- Turns a wiper arm to and fro through 80°, driven by a lever at its foot.
- Datum: z = 0 at the lower end of a 54 mm barrel.
- Runs in two 12 mm plastic bushes inside the barrel, sealed by an O-ring at the top.
- Below the barrel: a 0.5 mm washer, then a wave washer with a 15.2 mm bore that works at 1.4 mm height and must never be pressed flat, then the 4 mm thick lever with its 11 mm hole.
- Above the barrel: a 1 mm washer, held by a 1 mm wire snap ring (DIN 7993 A12).
- Arm seat to ISO 9704: toothed 1:3 cone, small end 8.6 mm at z = 71, M8 thread at least 8.8 mm long.
- A blocked arm puts 80 N m through it.
- Rain and salt at the top end; 20,000 yearly.

Torque decides the steel. The thinnest place on the way to the arm is the 10.2 mm waist under the cone, where 80 N m gives 384 MPa of shear. Soft steel would twist, so this is 23MnB4, cold headed and then induction hardened. Only the foot's tip stays soft, so that it can be riveted.

The journal is ground to 11.95 mm, which leaves room for zinc in the bushes. A 15 mm collar, 1.2 mm thick, fits inside the wave washer. It meets the lower washer after 0.2 mm, so the wave is never flat. The lever seats against the collar's other face. The foot's 11.1 mm knurl bites into the 11 mm hole, and a 13.5 mm rivet head holds the lever there.

At the top, a round groove 11 mm across takes the snap ring. The cone carries 36 teeth and is 8.55 mm at its tip. The waist is narrower than the tooth roots beside it, so the teeth stand free to bite into the arm's hub. The thread is 9.5 mm long.

The part in CadQuery (millimetres):

```python
"""Driver spindle."""

import math
import cadquery as cq

BARREL = 54
WAIST_FROM, WAIST_D, WAIST_L = 6.5, 10.2, 3
JOURNAL_D = 11.95
CONE_TIP_D, CONE_TAPER, CONE_L, TEETH, TOOTH_H = 8.55, 3, 7.5, 36, 0.36
CONE_FROM, CONE_BASE_D = WAIST_FROM + WAIST_L, CONE_TIP_D + CONE_L / CONE_TAPER
THREAD_D, THREAD_L, TIP_CHAMFER = 8, 9.5, 0.8
FOOT_D = 11.1
SHOULDER_D, SHOULDER_H = 15, 1.2  # the collar that the lever is riveted against
FOOT_HEAD_D, HEAD_H = 13.5, 1.5
WASHER_T = 0.5
TOP_WASHER_T = 1
END_FLOAT = 0.2  # then the collar meets the washer, so the wave washer round it is never pressed flat
WAVE_H = SHOULDER_H + END_FLOAT
RING_WIRE = 1
RING_GROOVE_R = 0.6
RING_GROOVE_D = 11
RING_Z, LEVER_Z = TOP_WASHER_T + RING_WIRE / 2, -WASHER_T - WAVE_H
PLATE_T = 4


def sin(degrees):
    return math.sin(math.radians(degrees))


def cos(degrees):
    return math.cos(math.radians(degrees))


def star(d):
    corners = [(d / 2 - TOOTH_H * (k % 2), 180 * k / TEETH) for k in range(2 * TEETH)]
    return [(r * cos(a), r * sin(a)) for r, a in corners]


def rivet_head(d, under):
    return (
        cq.Workplane("XY", origin=(0, 0, under - HEAD_H))
        .circle(d / 2)
        .extrude(HEAD_H)
        .faces("<Z")
        .edges()
        .fillet(1)
    )


foot, collar, cone = LEVER_Z - PLATE_T, LEVER_Z + SHOULDER_H, BARREL + CONE_FROM
cone_end = cone + CONE_L
tip = cone_end + THREAD_L

# toothed cone
toothed_cone = (
    cq.Workplane("XY", origin=(0, 0, cone))
    .polyline(star(CONE_BASE_D))
    .close()
    .workplane(offset=CONE_L)
    .polyline(star(CONE_TIP_D))
    .close()
    .loft(ruled=True)
)

shaft = (
    cq.Workplane("XZ")
    .polyline([
        (0, foot), (FOOT_D / 2, foot), (FOOT_D / 2, LEVER_Z), (SHOULDER_D / 2, LEVER_Z), (SHOULDER_D / 2, collar),
        (JOURNAL_D / 2, collar), (JOURNAL_D / 2, BARREL + WAIST_FROM), (WAIST_D / 2, cone), (0, cone),
    ])
    .close()
    .revolve(360, (0, 0, 0), (0, 1, 0))
)

ring_groove = (
    cq.Workplane("XZ")
    .moveTo(RING_GROOVE_D / 2 + RING_GROOVE_R, BARREL + RING_Z)
    .circle(RING_GROOVE_R)
    .revolve(360, (0, 0, 0), (0, 1, 0))
)

thread = (
    cq.Workplane("XY", origin=(0, 0, cone_end))
    .circle(THREAD_D / 2)
    .extrude(THREAD_L)
    .faces(">Z")
    .edges()
    .chamfer(TIP_CHAMFER)
)

result = (
    shaft.cut(ring_groove)
    .union(toothed_cone)
    .union(thread)
    .union(rivet_head(FOOT_HEAD_D, foot))
)
```
